Small blanks are set down on the middle of a gripper's aluminium head, between three moving jaws, and need a hard face to rest on; 600 such faces are wanted a year, for use in coolant. The head's flat top has three M4 threads on a 56 mm circle, each midway between two jaws, and ends 34 mm from the axis behind them. When closed, each jaw brings a 6.5 mm wide round-nosed rib to 4.1 mm from the axis and, from 7.9 mm outward, skirts 14.5 mm wide that hang to 1 mm above the top; the fingers themselves pass 3 mm above it.

A flat star fits between the jaws, so it is laser-cut from 304 sheet, then countersunk, tumbled and passivated. Stainless steel takes the knocks of raw blanks that would dent aluminium, and does not rust in coolant.

The sheet is 2.5 mm thick, which leaves 0.5 mm under the fingers. It also lets an M4 countersunk head sink in flush: the cone needs 2.2 mm.

The closed jaws draw the outline. Near the axis the arms are only 5.4 mm wide, so that the ribs pass with about 0.4 mm to spare. From 10 mm outward they widen to 11 mm, at a slope that keeps about 0.3 mm from the skirts' corners, and give the screw heads enough metal. The arms end at 33 mm, inside the edge of the top. Radii of 8 mm at the neck and 4 mm at hub and ends leave no sharp corners to hold chips.

CAD program (build123d, mm):

```python
"""Centre plate."""

from math import cos, radians, sin, tan
from build123d import *

JAW_ANGLES = (90, 210, 330)
HEAD_D = 100
PLATE_T = 2.5
PLATE_REACH = 33
PLATE_W = 11
PLATE_NECK_W = 5.4
PLATE_NECK_END = 10
PLATE_FLARE_END = 18
PLATE_END_R = 4
PLATE_BLEND_R = 8
PLATE_HUB_R = 4
PLATE_SCREW_R = 28
PLATE_TURN = 60  # from a jaw
THREADS = {2: (0.4, 2.2), 2.5: (0.45, 2.7), 3: (0.5, 3.4), 4: (0.7, 4.5), 5: (0.8, 5.5), 6: (1, 6.6)}
COUNTERSINK = 2.24  # ISO 10642 head, in diameters


def polar(r, angle):
    return r * cos(radians(angle)), r * sin(radians(angle))


def around(r, angles, turn=0):
    return [polar(r, a + turn) for a in angles]


def spots(points, z, down=False):
    """Places on a face at height z; down if that face looks down."""
    return Locations(*[Location((x, y, z), (180 * down, 0, 0)) for x, y in points])


def plate_plan():
    neck, half = PLATE_NECK_W / 2, PLATE_W / 2
    side = [(PLATE_NECK_END, neck), (PLATE_FLARE_END, half), (PLATE_REACH, half)]
    arm = [(x, -y) for x, y in side] + side[::-1] + [(neck / tan(radians(60)), neck)]
    corners = [Vector(p).rotate(Axis.Z, a + PLATE_TURN) for a in JAW_ANGLES for p in arm]
    with BuildSketch() as plan:
        Polygon(*corners, align=None)
        for low, high, radius in ((0, PLATE_NECK_W, PLATE_HUB_R), (PLATE_NECK_END, PLATE_SCREW_R, PLATE_BLEND_R), (PLATE_REACH, HEAD_D, PLATE_END_R)):
            fillet([v for v in plan.vertices() if low < Vector(v).length < high and any((Vector(v) - c).length < 0.001 for c in corners)], radius)
    return plan.sketch


with BuildPart() as plate:
    extrude(plate_plan(), amount=PLATE_T)
    with spots(around(PLATE_SCREW_R, JAW_ANGLES, PLATE_TURN), PLATE_T):
        CounterSinkHole(THREADS[4][1] / 2, 4 * COUNTERSINK / 2, PLATE_T, 90)

result = plate.part
```
